Two of these plates, 84 mm apart, form the sliding carrier of a hydraulic clamp arm on an underwater saw; 80 are needed a year, and two of the four in a saw are fitted turned over. Take the arm's pivot as origin, with X along the slide. The pivot runs in a bush of 36 mm outside diameter. A fixed 40 mm post stands at (-297, 50) and a 32 mm stud at (-560, 0) when the carrier is foremost; it slides back 90 or 180 mm. Two 24.7 mm prongs, lifted out while it slides, lock all three settings; they stand at (-657, 50) and (-567, 50) when it is foremost. The cylinder's 32 mm foot pin is at (-657, -37), and M12 spacer bolts at (-121, -14) and (-290, -10). Two M6 earth straps need a place. Each plate takes 11.8 kN at the pivot and 7.7 kN sideways from the post.

Everything here is a hole or a slot through a flat plate, so I profile-cut it from 12 mm aluminium and bore the fits. Nothing is cut into one face only, so the same plate serves all four places.

The outline wraps the interfaces: 50 mm radius round the pivot, 35 mm round the tail, and a hollow on the cylinder's side. At the pivot, (100 - 36) x 12 = 768 mm² carries 11.8 kN at 15 MPa. The slots are 0.4 mm wider than the post and stud and 180 mm between end centres. Four 25 mm holes, 90 mm apart, give the three settings.

The critical place is the band outside the post's slot, where the post presses. It is 35 mm wide, and I estimate about 90 MPa there, to be confirmed by test. The outline's edges are rounded to R2, because powder coat thins on sharp ones. Those of the slots and holes are drawn sharp, and must be broken by 0.5 mm before coating. The seats under the screws stay bare for the earth path.

The part in CadQuery (millimetres):

```python
"""Clamp carrier plate."""

import math
import cadquery as cq

PLATE, EDGE_R = 12, 2
CLEAR = {6: 6.6, 8: 9, 10: 11, 12: 13.5, 16: 17.5, 20: 21}
BUSH_SEAT = {16: 18, 20: 23, 22: 25, 25: 28, 32: 36}
STRAP_SCREW = 6
CLAMP_BONDS = [(-185, -15), (-225, -15)]
INDEX_PITCH = 90
INDEX_STEPS = 2
INDEX_HOLES = [(-657 + k * INDEX_PITCH, 50) for k in range(4)]
GUIDE_POSTS = [(-297, 50), (-560, 0)]
GUIDE_POST_D = 40
STUD_D = 32
CLAMP_PIN_D = 32
CARRIER_SPOOLS, CYLINDER_FOOT = [(-121, -14), (-290, -10)], (-657, -37)
INDEX_D = 25
CARRIER_OUTLINE = [(0, 0, 50), (-117, 55, 50), (-297, 55, 50), (-665, 50, 35), (*CYLINDER_FOOT, 35), (-330, -160, -100), (-150, -55, 50)]


def polar(r, angle, about=(0, 0)):
    return about[0] + r * math.cos(math.radians(angle)), about[1] + r * math.sin(math.radians(angle))


def profile(circles):
    """The tangents and arcs round a row of circles; one without a radius is a corner."""
    normals = []
    for (x0, y0, r0), (x1, y1, r1) in zip(circles, circles[1:] + circles[:1]):
        normals.append(math.degrees(math.atan2(y1 - y0, x1 - x0) - math.acos((r0 - r1) / math.hypot(x1 - x0, y1 - y0))))
    x, y, r = circles[0]
    outline = cq.Workplane("XY").moveTo(*polar(r, normals[-1], (x, y)))
    for k, (x, y, r) in enumerate(circles):
        start, end = normals[k - 1], normals[k]
        sweep = (end - start) % 360 if r > 0 else -((start - end) % 360)
        nx, ny, nr = circles[(k + 1) % len(circles)]
        if r:
            outline = outline.threePointArc(polar(r, start + sweep / 2, (x, y)), polar(r, end, (x, y)))
        if k < len(circles) - 1:
            outline = outline.lineTo(*polar(nr, end, (nx, ny)))
    return outline.close()


def blended(circles, thick=PLATE):
    """A profile-cut plate, its edges rounded over for the powder coat."""
    return profile(circles).extrude(thick).faces("<Z or >Z").edges().fillet(EDGE_R)


travel = INDEX_STEPS * INDEX_PITCH
plate = blended(CARRIER_OUTLINE)
for (x, y), d in zip(GUIDE_POSTS, (GUIDE_POST_D, STUD_D)):
    plate = plate.moveTo(x + travel / 2, y).slot2D(travel + d + 0.4, d + 0.4).cutBlind(PLATE)
for d, points in [
    (BUSH_SEAT[32], [(0, 0)]),
    (CLAMP_PIN_D, [CYLINDER_FOOT]),
    (INDEX_D, INDEX_HOLES),
    (CLEAR[12], CARRIER_SPOOLS),
    (STRAP_SCREW, CLAMP_BONDS),
]:
    plate = plate.pushPoints(points).circle(d / 2).cutBlind(PLATE)

result = plate
```
